- This ledge sits in the floor of an autosampler's loading bay. A spill tray hangs on it by its rim and is lifted out for washing.
- Datum: the bay's axis, and z = 0 at the underside of the bay's floor.
- Floor: cast polyurethane, 14 mm thick, with a through bore of 298 mm. The bore's size varies from casting to casting.
- Tray: 289 mm across below its rim. The rim is 296 mm across and 1.5 mm thick, and its top must lie at z = 12 mm.
- Load: the tray, and a cover of 2.7 N that stands on its rim.
- Rooms are at 10 to 35 °C. Fitters have hand tools only.
- Quantity: 800 a year.

The bore that takes this ring is cast, so its size can't be relied on. I split the ring with a 6 mm gap. It can then close by 6 / π = 1.9 mm in diameter and is bonded in at whatever size the bore has. A closed ring of 297.8 mm would not enter a bore that came out 0.5 mm small.

It is cast in polyurethane like the floor, so both expand alike. The section is a plain rectangle, and the mould opens straight up without slides.

The inner diameter is 291 mm. That leaves 1 mm all round the tray's wall and gives the rim a seat 2.5 mm wide, enough for a tray and a cover of 2.7 N. The height is 10.5 mm: with the rim's 1.5 mm, the top comes to 12 mm.

CAD program (CadQuery, mm):

```python
"""Well ring. Bonded into the bay's floor, it is the ledge that the spill tray lifts off"""

import cadquery as cq

BAY_R = 150
SILL = 94
BAY_UNDER, WELL_R, RECESS_R = 80, 145.5, 149
SPILL_T = 1.5
COVER_Z = 92

ledge = (
    cq.Workplane("XY")
    .circle(RECESS_R - 0.1)
    .circle(WELL_R)
    .extrude(COVER_Z - SPILL_T - BAY_UNDER)
)

# split, so that it takes the bore's size as cast
split = cq.Workplane("XY").box(6, BAY_R, SILL, centered=(True, False, False))

result = ledge.cut(split)
```
